A motor's power receptacle has to stand clear of the frame so that its wires can be soldered and stowed behind it. Design what goes between the two.

The datum is the frame's flat face, z outward, with the receptacle's axis as the origin and y toward the motor's front. The flat is 50 wide. It has four blind M3 threads on a 27 square, a 15 x 7 lead slot at y = -13, and an earth screw with an 8 mm head at x = 3.5, y = 12. The receptacle has a 35 square flange with holes on the same 27 square, a 25.4 rear barrel 11 long, and solder cups reaching 14 behind the flange. Four 1.8 mm leads each need a spare turn.

The flange may sit up to 40 above the frame. Both joints must keep out water to IP67 and carry earth current from the receptacle's shell to the frame. Quantity: 12,000 a year.

A380 die-cast as a hollow box gives the room and the earth path in one piece. At 27.5 mm high it leaves 13.5 mm under the solder cups for the spare turns.

Long screws through the receptacle's own holes can hold both parts, so the box has four full-height columns on the 27 square, each tied to a wall, drilled 3.4 from cored leads at both ends. Walls are 3.5 thick. The base is 42 wide and the top 40; the nose slopes from y = 31.5 back to 20.

Sealing and earthing want opposite things, rubber and bare metal. At the base a recess 0.8 deep takes a 1 mm gasket, and a 1.2 mm rim outside it touches the frame. At the top an O-ring groove 1.2 deep takes 1.5 mm cord, inside the screw holes. Metal meets metal at both joints, so neither squeeze depends on the screws' torque.

The model, in build123d:

```python
"""Pedestal."""

import math
from functools import cache
from build123d import *

def lean(depth, angle):
    """How far a drafted wall moves over its depth."""
    return abs(depth) * math.tan(math.radians(angle))


def corners(pitch):
    return [(x * pitch / 2, y * pitch / 2) for x, y in ((1, 1), (-1, 1), (-1, -1), (1, -1))]


STOCK = 0.5  # on cast faces that are machined
CLEARANCE = {2: 2.2, 2.5: 2.7, 3: 3.4, 4: 4.5, 6: 6.6}
GLAND_DEPTH = 1.2
POWER_SHELL = (35, 27, 28.6, 24.4, 19.6, 25.4)  # MIL-DTL-5015 shell 18, thread 1-1/8-18
PEDESTAL_HEIGHT, PEDESTAL_TOP, PEDESTAL_BASE, PEDESTAL_NOSE = 27.5, 40, 42, 31.5
PEDESTAL_TOP_R, PEDESTAL_NOSE_R, PEDESTAL_HEEL_R, PEDESTAL_WALL, COLUMN_D = 4.5, 10, 5.5, 3.5, 6.6
PEDESTAL_EDGE = 1.5
PEDESTAL_RIM = 1.2  # bare metal on the frame, round the gasket's recess
POWER_RING, POWER_GLAND = 28.5, 2  # bore of the O-ring under the power receptacle, and its groove's width
GASKET_GAP = 0.8


def cored_lead(diameter, depth):
    """The tapered lead that a core pin leaves for a drill; it enters at z = 0 and runs down."""
    with BuildPart() as lead:
        Cone(diameter / 2 - lean(depth, 2), diameter / 2, depth, align=(Align.CENTER, Align.CENTER, Align.MAX))
    return lead.part


def pedestal_outline(z, inset=0):
    """The pedestal's section at a height: its nose slopes back toward the top."""
    share = z / PEDESTAL_HEIGHT
    half = (PEDESTAL_BASE + (PEDESTAL_TOP - PEDESTAL_BASE) * share) / 2 - inset
    nose = PEDESTAL_NOSE + (PEDESTAL_TOP / 2 - PEDESTAL_NOSE) * share - inset
    if inset == PEDESTAL_WALL:
        half -= lean(z, 1)  # more draft on the core
    with BuildSketch(Plane.XY.offset(z)) as outline:
        Polygon((-half, -half), (half, -half), (half, nose), (-half, nose), align=None)
        fillet(outline.vertices().group_by(Axis.Y)[-1], PEDESTAL_NOSE_R + (PEDESTAL_TOP_R - PEDESTAL_NOSE_R) * share - inset)
        fillet(outline.vertices().group_by(Axis.Y)[0], PEDESTAL_HEEL_R + (PEDESTAL_TOP_R - PEDESTAL_HEEL_R) * share - inset)
    return outline.sketch


def column_sketch(z, diameter):
    """The four screw columns, each tied to a side wall, and those at the heel to the end wall too."""
    reach = PEDESTAL_TOP / 2 - 1 - POWER_SHELL[1] / 2
    with BuildSketch(Plane.XY.offset(z)) as columns:
        for x, y in corners(POWER_SHELL[1]):
            with Locations((x + math.copysign(reach, x), y - reach * (y < 0))):
                RectangleRounded(2 * reach + diameter, 2 * reach * (y < 0) + diameter, diameter / 2 - 0.5)
    return columns.sketch


@cache
def pedestal_casting():
    ceiling, top = PEDESTAL_HEIGHT - PEDESTAL_WALL, PEDESTAL_HEIGHT + STOCK
    with BuildPart() as room:
        loft([pedestal_outline(-STOCK, PEDESTAL_WALL), pedestal_outline(ceiling, PEDESTAL_WALL)], ruled=True)
        extrude(column_sketch(ceiling, COLUMN_D + 2 * lean(ceiling, 2)), amount=-STOCK - ceiling, taper=2, mode=Mode.SUBTRACT)
        with BuildSketch(Plane.XY.offset(ceiling)):
            Circle(POWER_SHELL[5] / 2 + 0.7)
        extrude(amount=top - ceiling, taper=5)
    with BuildPart() as casting:
        loft([pedestal_outline(-STOCK), pedestal_outline(top)], ruled=True)
        fillet(casting.faces().sort_by(Axis.Z)[-1].edges(), PEDESTAL_EDGE)
        add(room.part, mode=Mode.SUBTRACT)
        # Cored leads for the screw holes, from both ends
        with Locations(*[place * Pos(x, y) for place in (Pos(0, 0, top), Location((0, 0, -STOCK), (180, 0, 0))) for x, y in corners(POWER_SHELL[1])]):
            add(cored_lead(CLEARANCE[3] - 0.1, 10.5), mode=Mode.SUBTRACT)
    return casting.part


@cache
def make_pedestal():
    """Frame, pedestal and receptacle meet on bare metal, which earths them and sets the squeeze of both seals."""
    with BuildPart() as pedestal:
        add(pedestal_casting())
        split(bisect_by=Plane.XY, keep=Keep.TOP)
        split(bisect_by=Plane.XY.offset(PEDESTAL_HEIGHT), keep=Keep.BOTTOM)
        # The gasket's recess and the O-ring's groove
        extrude(pedestal_outline(0, PEDESTAL_RIM), amount=GASKET_GAP, mode=Mode.SUBTRACT)
        with BuildSketch(Plane.XY.offset(PEDESTAL_HEIGHT)):
            Circle(POWER_RING / 2 + POWER_GLAND)
            Circle(POWER_RING / 2, mode=Mode.SUBTRACT)
        extrude(amount=-GLAND_DEPTH, mode=Mode.SUBTRACT)
        with Locations(*corners(POWER_SHELL[1])):
            Hole(CLEARANCE[3] / 2)
    return pedestal.part


result = make_pedestal()
```
